The motor's gear in a small drone's rotor drive. Heights in mm from the pod's floor:

- Sits on a 1.0 mm knurled steel spindle, which points down from the motor and ends at z 1.3.
- Drives an acetal spur gear: 65 teeth, module 0.3, 20°, no profile shift, face from z 2.5 to 4.5, rising 0.2 in flight.
- Ratio 65:12, centre distance 11.67.
- Room: z 2.4 to 5.6, including 0.4 or less of end play downward. The upper end turns in a 4.8 mm hole.
- Motor torque 2.0 mN·m at most; speed up to 29,300 rpm.
- Light grease, dry air, warm from the motor.
- 200,000 a year.

Twelve teeth at 20° would be undercut at the root, so I shift the profile outward by 0.4 of a module; about 0.3 is the least that avoids it. That also gives the 11.67 mm centre distance. The tip circle becomes 4.44 mm, which turns in the 4.8 mm hole with 0.18 mm all round.

The pinion is 2.5 mm wide, from z 2.9 to 5.4. With the gear midway in its end play 1.6 mm of it meshes, and 1.8 mm once the gear has lifted. The tooth force is 2.0 / 1.8 = 1.1 N, so with a form factor of 0.25 the root stress is 1.1 / (1.6 × 0.3 × 0.25) = 9 MPa. Moulded nylon carries that, and it runs against acetal better than acetal on itself.

The bore is 0.98 mm, pressed onto the knurl, with a chamfer at the end where the spindle enters. Teeth are 0.04 mm thin for backlash.

CAD program (build123d, mm):

```python
"""Pinion. z = 0 is its lower face, 2.9 above the pod's floor; the spindle enters from above."""

import math
from build123d import *

UP = 1
DRAFT = 0.75
SLIP = 0.1
LEAD_IN = 0.3
MODULE = 0.3
PINION_TEETH = 12
PINION_SHIFT = 0.4
BACKLASH = 0.04
PINION_W = 2.5
SPINDLE_R = 0.5


def tan(degrees):
    return math.tan(math.radians(degrees))


def polar(r, degrees):
    return r * math.cos(math.radians(degrees)), r * math.sin(math.radians(degrees))


def peg(r, tip, root, at=(0, 0), draft=DRAFT):
    """A boss or core pin along z: radius r at its tip, widening to its root."""
    h, plane = abs(root - tip), Plane((*at, tip), x_dir=(0.6, 0.8, 0), z_dir=(0, 0, root - tip))
    return Solid.make_cone(r, r + h * tan(draft), h, plane) if draft else Solid.make_cylinder(r, h, plane)


def lead_in(r, z, side, at=(0, 0)):
    """The chamfer of a hole whose mouth, at z, looks up or down."""
    return peg(r - SLIP, z - side * (LEAD_IN + SLIP), z + side * SLIP, at, 45)


def gear_outline(teeth, shift):
    """An involute spur gear of 20 degrees, with a tooth on +x."""
    pitch = MODULE * teeth / 2
    base, tip, root = pitch * math.cos(math.radians(20)), pitch + MODULE * (1 + shift), pitch - MODULE * (1.25 - shift)
    involute = lambda r: math.tan(a := math.acos(min(base / r, 1))) - a
    half = lambda r: math.degrees((MODULE * (math.pi / 2 + 2 * shift * tan(20)) - BACKLASH) / 2 / pitch + involute(pitch) - involute(r))
    radii, edges = (max(base, root), (max(base, root) + tip) / 2, tip), []
    for k in range(teeth):
        middle, after = 360 * k / teeth, 360 * (k + 1) / teeth
        rising, falling = ([polar(r, middle + s * half(r)) for r in radii] for s in (-1, 1))
        feet = polar(root, middle + half(root)), polar(root, after - half(root))
        edges += [Edge.make_three_point_arc(*rising), Edge.make_line(rising[2], falling[2]), Edge.make_three_point_arc(*falling[::-1]), Edge.make_line(*feet)]
        if root < base:
            edges += [Edge.make_line(falling[0], feet[0]), Edge.make_line(feet[1], polar(base, after - half(base)))]
    return Face(Wire(edges))


with BuildPart() as pinion:
    extrude(gear_outline(PINION_TEETH, PINION_SHIFT), PINION_W, dir=(0, 0, 1))
    Cylinder(SPINDLE_R - 0.01, 20, mode=Mode.SUBTRACT)
    add(lead_in(SPINDLE_R, PINION_W, UP), mode=Mode.SUBTRACT)

result = pinion.part
```
